Servo horns fit on a fine spline, and this sleeve puts that spline on the output shaft. Heights in millimetres from the shaft's shoulder, which is 4.2 across.
- Outside: 28 teeth, 4.8 over the tips, 4.3 at the roots, flat tips and roots.
- Inside: a brass hexagon, 3.0 across flats, from 0.7 to 3.1; below it the shaft is round, 2.9.
- The horn's floor bears on the sleeve's top at 3.2, and an M2 screw through the horn pulls the two together.
- 0.137 N m at stall, both ways, without slip.
- 100,000 a year, fitted by hand. Our finest hob is module 0.3.

Twenty-eight teeth on 4.8 mm is about module 0.17, too fine for the hob. Drawn brass rod comes with the teeth on it, so the sleeve only has to be drilled, chamfered and parted off, and its hexagon broached right through.

The hexagon is 3.04 mm across flats. The 0.04 mm of play lets it slide on by hand and leaves a film for retaining compound, while the flats carry the torque. At the hexagon's corners about 0.4 mm of wall remains under the spline's roots.

At 3.2 mm long, the sleeve stands 0.1 mm proud of the hexagon. The horn's screw therefore clamps it against the shoulder and does not rely on the bond alone. Both ends have the same chamfer, which leads the horn on and means the sleeve cannot be fitted the wrong way up.

The part in build123d (millimetres):

```python
"""Spline sleeve. Both ends are alike."""

import math
from build123d import *

LEAD_IN = 0.1
SPLINE_TEETH, SPLINE_D, SPLINE_ROOT_D, SPLINE_L = 28, 4.8, 4.3, 3.2
HEX_AF = 3.0
HEX_PLAY = 0.04
SLEEVE_EDGE = 0.3


def polar(radius, degrees):
    return radius * math.cos(math.radians(degrees)), radius * math.sin(math.radians(degrees))


def spline_points(more=0.0):
    """The corners of the serration: flat tips and roots, each a fifth of the pitch wide."""
    corners = ((SPLINE_D, -0.1), (SPLINE_D, 0.1), (SPLINE_ROOT_D, 0.4), (SPLINE_ROOT_D, 0.6))
    return [polar(d / 2 + more, (k + part) * 360 / SPLINE_TEETH) for k in range(SPLINE_TEETH) for d, part in corners]


outside, inside = SPLINE_D / 2 + LEAD_IN, SPLINE_D / 2 - SLEEVE_EDGE
with BuildPart() as sleeve:
    with BuildSketch():
        Polygon(*spline_points(), align=None)
        RegularPolygon((HEX_AF + HEX_PLAY) / 2, 6, major_radius=False, mode=Mode.SUBTRACT)
    extrude(amount=SPLINE_L)
    with BuildSketch(Plane.XZ):
        Polygon((inside, 0), (outside, 0), (outside, outside - inside), align=None)
        Polygon((inside, SPLINE_L), (outside, SPLINE_L - outside + inside), (outside, SPLINE_L), align=None)
    revolve(axis=Axis.Z, mode=Mode.SUBTRACT)

result = sleeve.part
```
